A small wooden coffee mill has a drawer for the grounds, and this is what the user pulls it by, with finger and thumb.

- **Drawer front:** 83 x 38 mm and 9 mm thick in the middle, with a 6 mm hole right through at its centre. Nothing may stand out behind it, where the grounds lie.
- **Room in front:** up to 35 mm from the face.
- **Load:** allow 20 N, straight out or sideways.

It gets dry coffee dust, damp fingers and the odd wipe. It should match a mill in natural wood. We need 10,000 a year.

Finger and thumb need something to hook behind, so the knob is a 16 mm ball that narrows to a 9 mm neck at the drawer's face. It stands 23 mm out, which leaves room for fingertips behind the ball.

It is beech, turned in one piece with its tenon and varnished against damp fingers. There is no screw to work loose or to stand among the grounds. The grain runs along the axis, so the tenon does not break across short grain.

The tenon is 5.9 mm thick, which leaves 0.1 mm for glue in the 6 mm hole, and 9 mm long, flush with the back of the front. A sideways pull of 20 N at the ball's centre, 15 mm out, bends it with 300 N mm, or about 15 MPa. Beech carries several times that. Pulled straight, the glue sees 20 / 167 = 0.12 MPa.

The part in CadQuery (millimetres):

```python
"""Drawer knob."""

import math

import cadquery as cq

GLUE = 0.1  # glue line
FRONT_T = 5
PULL_D, PULL_OUT, PULL_NECK, PULL_TAPER = 16, 15, 9, 15
TENON_D = 6
END_T = 4

tenon, end = (TENON_D - GLUE) / 2, -FRONT_T - END_T


def ball(angle):
    """Point on the ball's outline, at an angle in degrees above the horizontal."""
    a = math.radians(angle)
    return PULL_D / 2 * math.cos(a), PULL_OUT + PULL_D / 2 * math.sin(a)


result = (
    cq.Workplane("XZ")
    .moveTo(0, PULL_OUT + PULL_D / 2)
    .threePointArc(ball((90 - PULL_TAPER) / 2), ball(-PULL_TAPER))
    .lineTo(PULL_NECK / 2, 0)
    .lineTo(tenon, 0)
    .lineTo(tenon, end)
    .lineTo(0, end)
    .close()
    .revolve(360, (0, 0, 0), (0, 1, 0))
)
```
